Four times in every shelf, 80,000 a year, a plastic ball strip of 8 × 1.8 mm runs forward inside a slide rail and has to be stopped softly at the end of the pull, with about 0.3 J and 180 N. The strip's end must come to rest 12 mm behind a steel stop that projects 2.2 mm from the rail's 1.2 mm thick flange; along the flange runs a ball groove of 2.02 mm radius with flanks at 25 degrees, and just behind the stop the flange has a window 2.7 mm long, which reaches 3.7 mm from the groove's middle toward the rail's web and on the other side is open at the flange's free edge, 4.5 mm from the groove's middle. The other rail slides past about 2.5 mm from the flange, and there is grease.

The stop's edge alone would meet the strip hard, so a block of polyurethane goes between them. It is 12 mm long, which sets where the strip rests, and 7.4 mm wide. At 2.2 mm thick it is as high as the stop behind it and stays clear of the passing rail.

A rounded ridge on top fills the ball groove and keeps the block in line. A peg, 2.7 mm long and 1.6 mm high, sits in the flange's window, so the block cannot wander along the rail when the strip leaves it. It needs no glue and is simply laid in before the rails go together.

All features rise from one flat underside, so a simple injection mould with one parting and no slides makes it.

The part in CadQuery (millimetres):

```python
"""Buffer. Lies in the outer raceway behind its stop, with a peg in the window that the stop left. It ends the pull."""

import cadquery as cq
from math import cos, pi, radians, tan

SLIDE_H = 45
MEMBER_T, ROLL_R = 1.2, 1
RACE_R = 2.02
FLANK = 25
OUTER_GROOVE_W = 5
SLIT = 1.2
OUTER_STOP = (6, 2.8)  # carries the buffer
BUFFER_L, BUFFER_W, BUFFER_T, BUFFER_PEG = 12, 7.4, 2.2, 1.6  # polyurethane, 95 Shore A
SLOPE = tan(radians(FLANK))
APEX = (RACE_R + MEMBER_T / 2) / cos(radians(FLANK))
BEND = ROLL_R + MEMBER_T / 2
END = ROLL_R + MEMBER_T  # what a folded end takes of a member's length
OUTER_BALL_Z = SLIDE_H / 2 - MEMBER_T - RACE_R
OUTER_FLANGE_Z = OUTER_BALL_Z + APEX - OUTER_GROOVE_W / 2 * SLOPE

# the stop's flat length: its bend and the straight above it
stop_length = BEND * pi / 2 + OUTER_STOP[1] - BEND

half, crest = BUFFER_W / 2, OUTER_BALL_Z + RACE_R / cos(radians(FLANK)) - (OUTER_FLANGE_Z - MEMBER_T / 2)
buffer = (
    cq.Workplane("XZ")
    .polyline([(half, -BUFFER_T), (half, 0), (crest / SLOPE, 0), (0, crest), (-crest / SLOPE, 0), (-half, 0), (-half, -BUFFER_T)])
    .close()
    .extrude(-BUFFER_L)
    .edges(">Z")
    .fillet(RACE_R)
)
peg = cq.Workplane("XY").box(BUFFER_W, stop_length + SLIT - END, BUFFER_PEG, centered=(True, False, False))

result = buffer.union(peg)
```
